A circuit breaker's control plug slides 200 mm back and forth and drags a 14 mm loom of twelve wires, soldered into its front face; a carrier on the plug has to take that pull before it reaches the solder. Measured from the sliding rod's axis and that front face, the plug's flat left side lies 56 mm out and runs 36 mm back to the mating face, which must stay clear, with M4 threads 9 and 27 mm behind the front face and 37 mm above the axis, midway between the two rows of wires. The wires pass over a fixed bracket that rises 22 mm above the axis, and 400 carriers are needed a year.

The loom should be tied to something that moves with the plug, well ahead of the solder. A flat strip does it: 144 mm long, 20 mm high, cut from 3 mm S235. It lies along the plug's side, ends flush with the mating face and reaches 108 mm forward.

The tie sits 100 mm ahead of the solder, in two notches 6 mm wide and 4 mm deep, one in each edge. They keep it from sliding along the strip when the loom pulls. Two 4.5 mm holes, 18 mm apart, take the screws; with a single one the strip could turn.

At the height of the threads the strip's lower edge runs 27 mm above the rod's axis, 5 mm higher than the bracket.

After laser cutting it is tumbled, since a burr would cut into the wires as they move, and then zinc plated.

CAD program (CadQuery, mm):

```python
"""Loom carrier.

The origin lies on the plug's left side, level with its front face and 37 mm above the rod's axis; y runs toward the mating face, z up."""

import cadquery as cq

CLEAR = {3: 3.4, 4: 4.5, 5: 5.5, 6: 6.6, 8: 9, 10: 11, 12: 13.5, 16: 17.5}
CARRIER_T = 3
CARRIER_W = 20
CARRIER_TIE = -100
CARRIER_SCREWS = (9, 27)
PLUG_LONG = 36

y0 = CARRIER_TIE - 8

notches = (
    cq.Workplane("YZ")
    .pushPoints([(CARRIER_TIE, -CARRIER_W / 2), (CARRIER_TIE, CARRIER_W / 2)])
    .rect(6, 8)
    .extrude(-CARRIER_T)
    .edges("|X")
    .fillet(1)
)

result = (
    cq.Workplane("YZ")
    .moveTo((y0 + PLUG_LONG) / 2, 0)
    .rect(PLUG_LONG - y0, CARRIER_W)
    .extrude(-CARRIER_T)
    .edges("|X")
    .fillet(3)
    .cut(notches)
)

result = (
    cq.Workplane("YZ")
    .add(result.val())
    .pushPoints([(y, 0) for y in CARRIER_SCREWS])
    .hole(CLEAR[4])
)
```
